We need a landing foot that pushes onto the tip of a quadcopter's arm by hand and stays on before any screw is in.

Datum: motor axis, x outward, y sideways, z up from the ground. The arm is 5 mm thick with its underside at z = 8. Its tip has sides at y = ±10.5 and a lopsided end through (10, −10.5), (19.8, 5.6) and (14.6, 10.5). Each side has a notch 1.5 mm deep from x = −2.2 to 1.6.

Two M3 motor screws come up from below at (5.7, ±5.7), with heads 5.7 mm across; they will clamp the foot later. Two more at (−5.7, ±5.7) must stay free, and so must the motor's shaft clip, 4 mm across, on the axis.

The craft weighs 880 g and may land on one foot. Knocks reach 50 N, on gravel and wet grass. Two per craft, 4,000 a year.

A foot that goes on without tools and then grips has to stretch, so it is TPU 95A, injection moulded.

Its pocket is 0.15 mm tight on each side of the arm. Two hooks enter the notches and stop it sliding off outward. Round the end, a rim rises 2 mm above the arm and leans 0.7 mm over it as a barb, with a lead-in on top, so the foot cannot drop off. The barb sits 0.2 mm above the arm, so that it can close.

The skid tapers down to a smaller sole, which leaves sloping flanks to slide over gravel. The screws pass a 2 mm floor, with 6 mm bores below it that keep the heads 4 mm or more off the ground. That floor is soft, so these screws can only be snugged and need threadlocker. A 4.5 mm hole clears the shaft clip. The body is hollowed from above to even out the walls for moulding.

The model, in build123d:

```python
"""Foot A. Front right and rear left. It is stretched over the arm's tip: two hooks enter the notches, and the rim closes over the tip as a barb.

That keeps it on until the buyer's two outer motor screws clamp it."""

from build123d import *

FOOT_H = 8
ARM_T = 5
MIDDLE_Z = FOOT_H + ARM_T
M3_CLEAR = 3.2
LEAD_IN = 0.3
OUTSIDE_R, INSIDE_R = 0.5, 1.1
SOFT_DRAFT = 1  # of the moulded TPU parts
MOTOR_CIRCLE = 16
NECK_X = -14
NECK_HALF = 6.7
MOTOR_PAD_HALF, NOTCH_HALF = 10.5, 9
MOTOR_PAD_SIDE = [(NECK_X, NECK_HALF), (-9.7, MOTOR_PAD_HALF), (-3.6, MOTOR_PAD_HALF), (-2.2, NOTCH_HALF), (1.6, NOTCH_HALF), (3, MOTOR_PAD_HALF)]
ARM_TIP = [(10, -MOTOR_PAD_HALF), (19.8, 5.6), (14.6, MOTOR_PAD_HALF)]
FOOT_EDGE = [(-1, -9.9), (1.7, -12.3), (11.1, -12.3), (21.9, 5.4), (21.9, 6.3), (15.4, 12.3), (1.7, 12.3), (-1, 9.9)]
FOOT_SOLE = [(0.6, -6), (3, -9.4), (9.4, -9.4), (17.8, 4.6), (17.8, 5.5), (13.7, 9.4), (3, 9.4), (0.6, 6)]
FOOT_SKID_H, FOOT_RIM_H, FOOT_FLOOR = 7.5, 2, 2
FOOT_RIM_ZONE = [(12.5, 13), (12.5, -6.6), (15.5, -8.5), (24, 0), (24, 13)]
FOOT_WINDOW, FOOT_WINDOW_BACK = [(4, 0.6), (12, 0.6), (12.8, 5.6), (4.8, 5.6)], 9.6
FOOT_SCREW_BORE, FOOT_SHAFT_BORE, FOOT_BARB, FOOT_BARB_PLAY = 6, 4.5, 0.7, 0.2
FOOT_HOLLOW = [(10.4, -3.8), (16, 5.1), (13.1, 7.6), (10.4, 7.6), (9, 1), (4.2, 0.8), (4.2, -0.8), (9, -1)]  # evens the walls
FOOT_GRIP = 0.15  # a side, by which it is tight on the tip


def outline(points, outside=0, inside=0, on=Plane.XY):
    """A polygon with its convex corners rounded to outside and its concave ones to inside; a corner's third number is its own radius."""
    if sum(a[0] * b[1] - b[0] * a[1] for a, b in zip(points, [*points[1:], points[0]])) < 0:
        points = points[::-1]
    corners = [Vector(p[:2]) for p in points]
    with BuildSketch(on) as sketch:
        Polygon(*(p[:2] for p in points), align=None)
        for point, before, corner, after in zip(points, [corners[-1], *corners], corners, [*corners[1:], corners[0]]):
            turn = (corner - before).cross(after - corner).Z
            if abs(turn) > 1e-6 and (radius := point[2] if len(point) > 2 else outside if turn > 0 else inside):
                fillet(sketch.vertices().sort_by_distance(corner)[0], radius)
    return sketch.sketch


def arm_tip():
    return [*((x, -y) for x, y in MOTOR_PAD_SIDE), *ARM_TIP, *MOTOR_PAD_SIDE[::-1]]


with BuildPart() as part:
    loft([outline(FOOT_SOLE), outline(FOOT_EDGE, on=Plane.XY.offset(FOOT_SKID_H))], ruled=True)
    extrude(outline(FOOT_EDGE, on=Plane.XY.offset(FOOT_SKID_H)), MIDDLE_Z + FOOT_RIM_H - FOOT_SKID_H, taper=SOFT_DRAFT)
    with BuildSketch(Plane.XY.offset(MIDDLE_Z)):
        add(outline(FOOT_EDGE))
        add(outline(FOOT_RIM_ZONE), mode=Mode.SUBTRACT)
    extrude(amount=FOOT_RIM_H, mode=Mode.SUBTRACT)
    with BuildSketch(Plane.XY.offset(FOOT_H)):
        add(outline(arm_tip(), OUTSIDE_R, INSIDE_R))
        offset(amount=-FOOT_GRIP)
    extrude(amount=ARM_T + FOOT_BARB_PLAY, mode=Mode.SUBTRACT)
    # The barb has a lead-in above it
    barb = [(-FOOT_BARB, MIDDLE_Z + FOOT_BARB_PLAY), (LEAD_IN, MIDDLE_Z + FOOT_RIM_H)]
    loft([outline([(x + shift, y) for x, y in arm_tip()], on=Plane.XY.offset(z)) for shift, z in barb], ruled=True, mode=Mode.SUBTRACT)
    extrude(outline(FOOT_HOLLOW, on=Plane.XY.offset(FOOT_H)), FOOT_FLOOR - FOOT_H, taper=SOFT_DRAFT, mode=Mode.SUBTRACT)
    extrude(outline(FOOT_WINDOW, on=Plane.XZ.offset(-FOOT_WINDOW_BACK)), -MOTOR_PAD_HALF, mode=Mode.SUBTRACT)
    # The two outer motor screws pass through it, and the motor's shaft clip clears it
    with Locations(Plane.YX), PolarLocations(MOTOR_CIRCLE / 2, 2, start_angle=45, angular_range=180):
        CounterBoreHole(M3_CLEAR / 2, FOOT_SCREW_BORE / 2, FOOT_H - FOOT_FLOOR, FOOT_H)
    Hole(FOOT_SHAFT_BORE / 2)

result = part.part
```
